Every supply line of a floor-mounted robot enters through one removable plate at the back of its base.

- The base has an opening of 256 x 116 mm. Round its centre are six M6 threads, at -138, 0 and 138 mm across and 70 mm up and down. The flat face reaches 155 mm to each side and 85 mm up.
- A rubber gasket lies between.
- To be carried: a size 16B power socket (body 78 x 33 mm, flange 113 x 43 mm, four M4 screws at 103 x 32 mm); an M20x1.5 signal socket, 26 mm hexagon; an air inlet and an oil drain, both M16x1.5, 19 mm hexagon; an M6 earth screw.
- Everything is wired before the plate goes on. Nobody can reach behind it afterwards.
- IP67, wet grit.
- 1,500 needed yearly.

Since nobody can reach behind the fitted plate, every fitting screws into the plate itself and no loose nut has to hold it. That sets the thickness. In 4.76 mm of S235 an M16x1.5 thread has three turns, an M6 nearly five and an M4 almost seven.

The outline is 300 x 160 mm, which leaves 22 mm of overlap round the opening for the gasket. The laser cuts the outline, the six 6.6 mm screw holes and an 86 x 36 mm window for the power socket. The threads are drilled and tapped in a jig, then the plate is tumbled and painted. For the paint the threads are plugged, and on the back a 16 mm disc round the earth thread is masked: the earth lead's lug must lie on bare metal there.

The power socket takes one half, 62 mm off centre. Signal, air, drain and earth share the other. Signal and air lie 50 mm apart, enough for a spanner on either hexagon. All of them stay inside the opening, so their threaded ends clear the iron.

The part in build123d (millimetres):

```python
"""Connector plate. The origin is the opening's centre, on the gasket side, and z points out of the base. On the fitted plate, seen from behind the robot, x points left and y down."""

import math
from typing import NamedTuple
from build123d import *

SHOULDER_X, SHOULDER_Z = 320, 780
LOWER_ARM, ELBOW_RISE, FOREARM, FLANGE_X = 1075, 200, 1142.5, 200
POSE = {1: 0, 2: 22, 3: 7, 4: 32, 5: 92, 6: 0}
PITCH = {3: 0.5, 4: 0.7, 5: 0.8, 6: 1, 8: 1.25, 10: 1.5, 12: 1.75, 16: 2, 20: 2.5, 24: 3}
CLEAR = {3: 3.4, 4: 4.5, 5: 5.5, 6: 6.6, 8: 9, 10: 11, 12: 13.5, 16: 17.5, 20: 22, 24: 26}
LUG_LONG = 20
LUG_BARREL = 6
EARTH_LEAD = 4


class Motor(NamedTuple):
    """A servo motor along z: flange face at 0, shaft toward -z."""
    size: str
    across: float  # over the flats of the octagon
    corner: float  # cut off each corner
    pcd: float
    bolt: int
    spigot: float
    flange: float
    stator: float
    rotor: float
    stack: tuple  # from, to
    winding: float  # overhang of the potted end turns, which keep 5 mm of air to all metal
    housing_end: float
    shield_end: float
    cover_end: float
    tie: tuple  # thread, radius, length
    front_bearing: tuple  # bore, outside, width
    rear_bearing: tuple
    seal: tuple
    nose_bore: tuple  # diameter, depth
    cross_pin: tuple  # diameter, length
    brake: tuple  # diameter, length
    plug_angle: float = 24


LARGE = Motor("Large", 220, 50, 265, 12, 100, 20, 190, 122, (50, 147), 21, 194, 262, 320, (8, 108, 200), (40, 80, 18), (30, 62, 16), (40, 62, 7), (24, 32), (6, 36), (140, 36), 18)
MEDIUM = Motor("Medium", 170, 40, 205, 10, 80, 18, 146, 90, (45, 141), 18, 175, 246, 304, (8, 84, 180), (25, 52, 15), (20, 47, 14), (25, 40, 7), (16, 24), (5, 24), (104, 30))
SMALL = Motor("Small", 130, 31, 156, 8, 80, 16, 114, 76, (38, 107), 13, 132, 175, 0, (6, 64, 140), (25, 52, 15), (20, 47, 14), (25, 40, 7), (16, 24), (5, 24), (92, 26))
WAVE_WASHER = 2  # as fitted behind the rear bearing
RESOLVER = (10, 37, 16)  # size 15: bore, outside, width
PLUG = (22, 26, 28)
ENTRY_WINDOW = (58, 28)
ENTRY_SCREWS = [(-36, 0), (36, 0)]
CENTRE_GEAR, INPUT_GEAR_1 = 300, 60
STAGES = [(4, 53, 14, 0.3), (2.5, 71, 14, 0.3), (1.5, 87, 14, 0.3)]  # module, wheel, pinion, the pinion's shift
FLOOR = 28
HUB = 120
SHIM, HUB_SHOULDER = 1.5, 134  # the shim is ground to the measured gap, from 0.8 to 2.2, to preload the joint's two bearings
TRAIN_ANGLES = {4: (34, -10, -25), 5: (169, 225, 139)}
CONNECTOR_PLATE, CONNECTOR_Z = (300, 160, 4.76), 105
BOTTOM_PLATE = (494, 1.9)
BOTTOM_SCREWS = (474, 12)
DECK_TOP = 445
MOTOR_1_Z = DECK_TOP + 9
MOTOR_1_ANGLE = 145
MOTOR_2_Y = 250
RECESS_AT = (170, 527)
RECESS_COVER = (270, 146, 3.04)
TRUNNION, BALANCER_Y, CRANK = (-350, 650), -215, 190
CAN = 260
MOTOR_3_Y = -52
CASE_FLOOR = -180
GEAR_FLOOR = -133
MOTOR_6_X = 69
BRACKET_Y, BRACKET_SCREWS = 48, [(14, -78), (14, 78)]
TOP = Plane.XY
LEFT = Plane((0, 0, 0), (1, 0, 0), (0, 1, 0))
FRONT, REAR = Plane((0, 0, 0), (0, 1, 0), (1, 0, 0)), Plane((0, 0, 0), (0, 1, 0), (-1, 0, 0))


def on(side, level, u=0, v=0):
    """A place on a side of a piece, with its z pointing out of that side."""
    return Location(side) * Pos(u, v * round(sum(side.y_dir)), level * round(sum(side.z_dir)))


def spots(side, level, points):
    return [on(side, level, *point) for point in points]


def polar(radius, angle, about=(0, 0)):
    return about[0] + radius * math.cos(math.radians(angle)), about[1] + radius * math.sin(math.radians(angle))


def grid(u, v, about=(0, 0)):
    return [(about[0] + su * u, about[1] + sv * v) for su, sv in ((1, 1), (-1, 1), (-1, -1), (1, -1))]


def oblong(long, wide, radius, about=(0, 0)):
    return [(u, v, radius) for u, v in grid(long / 2 - radius, wide / 2 - radius, about)]


def belt(corners, grow=0):
    """The taut line round circles (u, v, r), anticlockwise: for each its centre, radius, and the angles where the line meets and leaves it."""
    mid = [sum(c[k] for c in corners) / len(corners) for k in (0, 1)]
    corners = sorted(corners, key=lambda c: math.atan2(c[1] - mid[1], c[0] - mid[0]))
    leave = [math.degrees(math.atan2(b[1] - a[1], b[0] - a[0]) - math.acos((a[2] - b[2]) / math.dist(a[:2], b[:2])))
             for a, b in zip(corners, corners[1:] + corners[:1])]
    return [(c[:2], c[2] + grow, leave[k - 1], leave[k - 1] + (leave[k] - leave[k - 1]) % 360) for k, c in enumerate(corners)]


def seen_from(side, corners):
    return [(u, v * round(sum(side.y_dir)), r) for u, v, r in corners]


def outline(side, level, corners, grow=0):
    """The face inside the taut line round the corners."""
    if len(corners) == 1:
        return on(side, level, *corners[0][:2]) * Face(Wire.make_circle(corners[0][2] + grow))
    arcs, edges = belt(seen_from(side, corners), grow), []
    for (centre, r, a, b), (centre2, r2, a2, _) in zip(arcs, arcs[1:] + arcs[:1]):
        edges += [Edge.make_three_point_arc(*(polar(r, t, centre) for t in (a, (a + b) / 2, b))), Edge.make_line(polar(r, b, centre), polar(r2, a2, centre2))]
    return on(side, level) * Face(Wire(edges))


def spun(profile, place=Pos()):
    """A solid of revolution about z through (diameter, z) points."""
    with BuildPart() as part:
        with BuildSketch(Plane.XZ):
            with BuildLine():
                Polyline([(d / 2, z) for d, z in profile], close=True)
            make_face()
        revolve(axis=Axis.Z)
    return place * part.part.solid()


def block(x, y, z):
    return Pos(x[0], y[0], z[0]) * Solid.make_box(x[1] - x[0], y[1] - y[0], z[1] - z[0])


def remove(*solids):
    add(list(solids), mode=Mode.SUBTRACT)


class Holes(NamedTuple):
    """Holes of diameter d, depth deep to the drill's shoulder, entered from over. thread: (diameter, pitch, depth); sink: a flat-bottomed (diameter, depth)."""
    name: str
    places: list
    d: float
    depth: float
    thread: tuple = None
    sink: tuple = None
    reamed: bool = False
    over: float = 0

    @property
    def cone(self):
        """Drills over 25 are flat."""
        return 0.3 * self.d * (self.d <= 25)

    def solids(self):
        steps = [s for s in (self.sink, self.thread and self.thread[::2], (self.d, self.depth)) if s]
        tops = [self.over + 0.2] + [-depth for _, depth in steps]
        wall = [point for (d, depth), top in zip(steps, tops) for point in ((d, top), (d, -depth))]
        hole = spun([(0, tops[0]), *wall, (0, -self.depth - self.cone)])
        return [place * hole for place in self.places]


def tapped(name, places, d, depth, pitch=None, **more):
    pitch = pitch or PITCH[d]
    return Holes(name, places, round(d - pitch + 0.01, 1) if d - pitch < 13 else d - pitch, depth + 3 * pitch, (d, pitch, depth), **more)


def machined(casting, work):
    with BuildPart() as part:
        add(casting)
        for feature in work:
            remove(*feature.solids())
    return part.part


def train(axis):
    """Centres of the output wheel, the two intermediate shafts and the motor."""
    centres = [(0, ELBOW_RISE) if axis == 4 else (0, 0)]
    for (module, wheel, pinion, _), angle in zip(STAGES, TRAIN_ANGLES[axis]):
        centres.append(polar(module * (wheel + pinion) / 2, angle, centres[-1]))
    return centres


SHOULDER = (SHOULDER_X, SHOULDER_Z)
MOTOR_AT = {1: Rot(0, 0, MOTOR_1_ANGLE) * Pos((CENTRE_GEAR + INPUT_GEAR_1) / 2 + 1, 0, MOTOR_1_Z) * Rot(0, 0, 180),
            2: on(LEFT, MOTOR_2_Y, *SHOULDER) * Rot(0, 0, 180),
            3: on(LEFT, MOTOR_3_Y),
            4: on(FRONT, CASE_FLOOR + FLOOR, *train(4)[3]) * Rot(0, 0, -90),
            5: on(LEFT, GEAR_FLOOR + FLOOR, *train(5)[3]),
            6: on(REAR, MOTOR_6_X) * Rot(0, 0, 180)}
MOTOR = {1: LARGE, 2: LARGE, 3: LARGE, 4: MEDIUM, 5: SMALL, 6: SMALL}
REACH = math.dist(TRUNNION, SHOULDER)
EYE_AT = tuple((t - s) * CRANK / REACH for t, s in zip(TRUNNION, SHOULDER))
PLATE_HOLES = [(y, CONNECTOR_Z + z) for y in (-138, 0, 138) for z in (-70, 70)]
BOTTOM_HOLES = [polar(BOTTOM_SCREWS[0] / 2, 360 * (k + 0.5) / BOTTOM_SCREWS[1]) for k in range(BOTTOM_SCREWS[1])]
COVER_HOLES = [(RECESS_AT[0] + x, RECESS_AT[1] + z) for x in (-118, 0, 118) for z in (-64, 64)]


def plug_at(m, way):
    return polar(m.brake[0] / 2 - 1, way * m.plug_angle)


BOARD_COVER, BOARD_COVER_HOLES = oblong(*RECESS_COVER[:2], 12), [(x - RECESS_AT[0], z - RECESS_AT[1]) for x, z in COVER_HOLES]
PANEL_EDGE, PANEL_HOLES = oblong(*CONNECTOR_PLATE[:2], 14), [(y, z - CONNECTOR_Z) for y, z in PLATE_HOLES]


def bearing_span(m):
    """Where a motor's front and rear bearings begin, and the floor that its brake is screwed to."""
    rear = m.shield_end - 7 - WAVE_WASHER - m.rear_bearing[2]
    return 5, rear, rear - 1


CAN_SCREWS = (CAN + 24, 8, 10)


def lead_holes(m):
    """For the winding's and the brake's lead, under the power plug."""
    return polar(min(m.brake[0] / 2 + 5, m.stator / 2 - 8), m.plug_angle), polar(m.brake[0] / 2 - 7, m.plug_angle + 6)


def motor_earth(m):
    """On the rear shield, its lug toward the power plug."""
    return on(TOP, m.shield_end, -28, round(plug_at(m, 1)[1]) + 6)


CAN_HOLES = [polar(CAN_SCREWS[0] / 2, 360 * k / CAN_SCREWS[1]) for k in range(CAN_SCREWS[1])]
CAN_FLANGE = [(*p, 13) for p in CAN_HOLES]  # an octagon, with a screw in each corner


class Plate(NamedTuple):
    corners: list
    thick: float
    holes: list  # (x, y, diameter)
    windows: list = ()  # outlines
    work: list = ()
    ticks: list = ()  # engraved, (from, to) each


POWER_SOCKET, SOCKET_HOLES = (-62, 0), grid(103 / 2, 32 / 2)  # bulkhead housing of size 16B
SIGNAL_SOCKET, AIR_INLET, DRAIN_OUTLET, EARTH_STUD = (55, 20), (105, 20), (105, -40), (45, -35)
SMB, SMB_AT = (104, 76), (-54, 0)
BRAKE_BOARD, BRAKE_BOARD_AT, BUTTONS = (100, 56), (56, 19), [(x, y) for x in (-30, 0, 30) for y in (-8, 22)]
BATTERY_AT, BATTERY_HOLES = (56, -30), [(-40, 0), (40, 0)]


def board_holes(size, about=(0, 0)):
    return grid(size[0] / 2 - 4.5, size[1] / 2 - 4.5, about)


def shifted(points, by):
    return [(x + by[0], y + by[1]) for x, y in points]


BOARD_POSTS, BATTERY_POSTS = board_holes(SMB, SMB_AT) + board_holes(BRAKE_BOARD, BRAKE_BOARD_AT), shifted(BATTERY_HOLES, BATTERY_AT)
GUARD, WELL, GUARD_SCREWS = 4.76, 24, BOARD_COVER_HOLES[3::2]  # each brake release button lies 2.4 deep in a well of its own, wide enough for a gloved finger
BRACKET = 4.76
BRACKET_ENTRY = Pos(BRACKET_Y, 0, BRACKET) * Rot(0, 0, 90)
PLATES = {
    "Connector plate": Plate(PANEL_EDGE, CONNECTOR_PLATE[2], [(*p, CLEAR[6]) for p in PANEL_HOLES], [oblong(86, 36, 4, POWER_SOCKET)],
                             [tapped("power socket", spots(TOP, CONNECTOR_PLATE[2], shifted(SOCKET_HOLES, POWER_SOCKET)), 4, 7), tapped("signal socket", [on(TOP, CONNECTOR_PLATE[2], *SIGNAL_SOCKET)], 20, 8, 1.5),
                              tapped("air inlet and oil drain", spots(TOP, CONNECTOR_PLATE[2], [AIR_INLET, DRAIN_OUTLET]), 16, 8, 1.5), tapped("earth screw", [on(TOP, CONNECTOR_PLATE[2], *EARTH_STUD)], 6, 7)]),
    "Board cover": Plate(BOARD_COVER, RECESS_COVER[2], [(*p, CLEAR[6]) for p in BOARD_COVER_HOLES] + [(*p, 9) for p in shifted(BUTTONS, BRAKE_BOARD_AT)],
                         work=[Holes("standoffs", spots(TOP, RECESS_COVER[2], BOARD_POSTS + BATTERY_POSTS), 4.2, 5)]),
    "Button guard": Plate(oblong(140, 82, 8, (59, 32)), GUARD, [(*p, WELL) for p in shifted(BUTTONS, BRAKE_BOARD_AT)] + [(*p, CLEAR[6]) for p in GUARD_SCREWS]),
    "Lead bracket": Plate([*((*p, 8) for p in BRACKET_SCREWS), *((BRACKET_Y + 10, z, 10) for z in (-38, 38))], BRACKET, [(*p, CLEAR[5]) for p in BRACKET_SCREWS],
                          [oblong(*ENTRY_WINDOW[::-1], 4, (BRACKET_Y, 0))], [tapped("cable entry threads", [BRACKET_ENTRY * Pos(*p) for p in ENTRY_SCREWS], 5, 7)]),
    "Bottom plate": Plate([(0, 0, BOTTOM_PLATE[0] / 2)], BOTTOM_PLATE[1], [(*p, CLEAR[6]) for p in BOTTOM_HOLES]),
    "Preload shim": Plate([(0, 0, HUB_SHOULDER / 2)], SHIM, [(0, 0, HUB + 0.5)]),
    "Balancer cover": Plate(CAN_FLANGE, 12.7, [(*p, CLEAR[CAN_SCREWS[2]]) for p in CAN_HOLES], work=[tapped("vent and jack screw", [on(TOP, 12.7)], 16, 16, 1.5)]),
    "Calibration scale": Plate(oblong(62, 30, 3), 1.52, [(x, 0, CLEAR[4]) for x in (-22, 22)], ticks=[((x, 3 if x else -3), (x, 12)) for x in range(-12, 13, 4)]),
}
BASE = Rot(0, 0, -90)
FRAME = BASE * Rot(0, 0, POSE[1])
ARM = FRAME * Pos(SHOULDER_X, 0, SHOULDER_Z) * Rot(0, POSE[2], 0)
HOUSING = ARM * Pos(0, 0, LOWER_ARM) * Rot(0, POSE[3], 0)
WRIST = HOUSING * Pos(FOREARM, 0, ELBOW_RISE) * Rot(POSE[4], 0, 0)
TILT = WRIST * Rot(0, POSE[5], 0)
TOOL = TILT * on(FRONT, FLANGE_X) * Rot(0, 0, POSE[6])
EYE = (FRAME.inverse() * ARM * Pos(EYE_AT[0], 0, EYE_AT[1])).position
BALANCER = FRAME * Pos(TRUNNION[0], BALANCER_Y, TRUNNION[1]) * Rot(0, -math.degrees(math.atan2(EYE.Z - TRUNNION[1], EYE.X - TRUNNION[0])), 0)
LINK = {"base": BASE, "frame": FRAME, "lower arm": ARM, "arm housing": HOUSING, "forearm": WRIST, "tilt housing": TILT, "flange": TOOL, "balancer": BALANCER}
CABLES = []
EARTH_COLOUR = "green rubber"


def via(link, *points, frame=None):
    """Corners that a link holds, in its coordinates or those of frame."""
    return [(link, ((frame or LINK[link]) * Pos(*p)).position) for p in points]


def rounded(corners):
    """Stations (link, point, direction) along straight runs, with the widest arcs that fit at the corners."""
    legs = [b - a for (_, a), (_, b) in zip(corners, corners[1:])]
    ways = [leg.normalized() for leg in legs]
    halves = [0, *(math.tan(math.radians(a.get_angle(b)) / 2) for a, b in zip(ways, ways[1:])), 0]
    room = [min(leg.length / max(a + b, 1e-6), 300) for leg, a, b in zip(legs, halves, halves[1:])]
    stations = [(*corners[0], ways[0])]
    for (link, corner), a, b, half, radius in zip(corners[1:], ways, ways[1:], halves[1:], map(min, room, room[1:])):
        middle = [(link, corner + (b - a).normalized() * radius * (math.hypot(1, half) - 1), (a + b).normalized())] if half > 0.3 else []
        stations += [(link, corner - a * radius * half, a), *middle, (link, corner + b * radius * half, b)]
    return [*stations, (*corners[-1], ways[-1])]


def lay(d, finish, stations):
    stations = [s for s, before in zip(stations, [None, *stations]) if not before or (s[1] - before[1]).length > 0.5]
    CABLES.append({"d": d, "finish": finish, "through": [[link, [round(v, 2) for v in p], [round(v, 4) for v in heading]] for link, p, heading in stations]})


def cable(d, finish, *corners):
    lay(d, finish, rounded([corner for group in corners for corner in group]))


MOTOR_LINK = {1: "frame", 2: "frame", 3: "arm housing", 4: "arm housing", 5: "forearm", 6: "tilt housing"}


def in_motor(axis, *points):
    return via(MOTOR_LINK[axis], *points, frame=LINK[MOTOR_LINK[axis]] * MOTOR_AT[axis])


def to_lug(link, place, straight):
    """From straight before an earth lug into its barrel."""
    return via(link, *[(x, 0, LUG_BARREL / 2) for x in (LUG_LONG + straight, LUG_LONG)], frame=place)


for axis, m in MOTOR.items():
    for hole, d, end, finish in zip(lead_holes(m), (5, 3), (m.stack[1] + m.winding, bearing_span(m)[2]), ("black rubber", "red rubber")):
        cable(d, finish, in_motor(axis, (*hole, m.shield_end), (*hole, end)))
    u, v = plug_at(m, -1)
    cable(3, "white rubber", in_motor(axis, (u - PLUG[0] / 2, v + 8, m.shield_end + 6), (*polar(RESOLVER[1] / 2, -m.plug_angle), m.shield_end + 6)))
    cable(EARTH_LEAD, EARTH_COLOUR, to_lug(MOTOR_LINK[axis], LINK[MOTOR_LINK[axis]] * MOTOR_AT[axis] * motor_earth(m), u - PLUG[0] / 2 - motor_earth(m).position.X - LUG_LONG))
name = "Connector plate"

p = PLATES[name]
with BuildPart() as part:
    with BuildSketch():
        add(outline(TOP, 0, p.corners))
        for x, y, d in p.holes:
            with Locations((x, y)):
                Circle(d / 2, mode=Mode.SUBTRACT)
        for window in p.windows:
            add(outline(TOP, 0, window), mode=Mode.SUBTRACT)
    extrude(amount=p.thick)
    for (x, y0), (_, y1) in p.ticks:
        remove(block((x - 0.1, x + 0.1), (y0, y1), (p.thick - 0.3, p.thick + 1)))

result = machined(part.part, p.work)
```
